The lifting column of a trailer dolly slides up and down on an inner leg. Heights count up from the pitch pin under it.

Requirements:
- Foot: joined to a swivel housing whose flange top is at 112. The housing's 66 mm spigot stands inside the leg up to 211, with grease ways at the front and rear at 156 that must be reachable and closed.
- Around it: a tube 90 mm square inside. Sliding pads of 3.5 mm, a nominal 1.2 mm shim and 0.3 mm of play fill each side.
- Four pads ride on the leg, centred at 930, each on two 6 mm pins 38 mm apart. Four ride in the tube at 226, and rise by 450.
- The tube's cap is at 955.
- Top of the leg: a 5 mm plate with a 48 mm hole is welded in, 6 mm below the leg's end, and backs the pads there.
- Load at full lift: 5.8 kN sideways at the pitch pin, plus 10.3 kN from a cylinder pushing on the foot 88 mm behind the axis.
- Outdoors; 250 a year.

The gap fixes the outside: 90 - 2 x (3.5 + 1.2 + 0.3) = 80 mm. A square tube also keeps the column from turning.

At full lift the lower pads stand at 676. There the leg bends with 5.8 kN x 676 mm = 3.92 kN m, and the cylinder's offset adds 0.9 kN m. A 5 mm wall with rounded corners has a section modulus of 32,900 mm3, so the stress is 147 MPa; S355 takes it easily. The 70 mm inside clears the spigot by 2 mm a side.

The leg runs from 112 to 950, 838 mm, and ends 5 mm under the cap. All its holes lie away from the worst bending: eight 6 mm pin holes at 930, where the moment fades out, and two M8 threads at 156, whose screws shut the grease ways. At 930 a pad still presses one wall with (3.92 + 0.9) / 0.254 = 19 kN, close to the tube's open end; the plate welded in there keeps that wall from bending in.

It is sawn from standard tube, drilled in a jig and zinc plated after welding, which leaves a thin, even surface for sliding.

The part in CadQuery (millimetres):

```python
"""Leg."""

import cadquery as cq

LEG, LEG_WALL, LEG_FROM, LEG_TO, LEG_SCREW_Z = 80, 5, 112, 950, 156
PAD_PIN = 6
PAD_PIN_AT = 19
LEG_PAD_Z = 930


def box_section(width, height, wall, radius, length):
    outer = cq.Workplane("XY").rect(width, height).extrude(length).edges("|Z").fillet(radius)
    inner = (
        cq.Workplane("XY")
        .rect(width - 2 * wall, height - 2 * wall)
        .extrude(length)
        .edges("|Z")
        .fillet(radius - wall)
    )
    return outer.cut(inner)


def pad_pins(plane, z):
    """Where the wear pads' pins pass two opposite walls of a square tube."""
    return (
        cq.Workplane(plane)
        .pushPoints([(-PAD_PIN_AT, z), (PAD_PIN_AT, z)])
        .circle(PAD_PIN / 2)
        .extrude(LEG, both=True)
    )


leg_screws = cq.Workplane("YZ").center(0, LEG_SCREW_Z).circle(8 / 2).extrude(LEG, both=True)  # their screws shut the swivel's grease ways

leg = (
    box_section(LEG, LEG, LEG_WALL, 2 * LEG_WALL, LEG_TO - LEG_FROM)
    .translate((0, 0, LEG_FROM))
    .cut(pad_pins("YZ", LEG_PAD_Z))
    .cut(pad_pins("XZ", LEG_PAD_Z))
    .cut(leg_screws)
)

result = leg
```
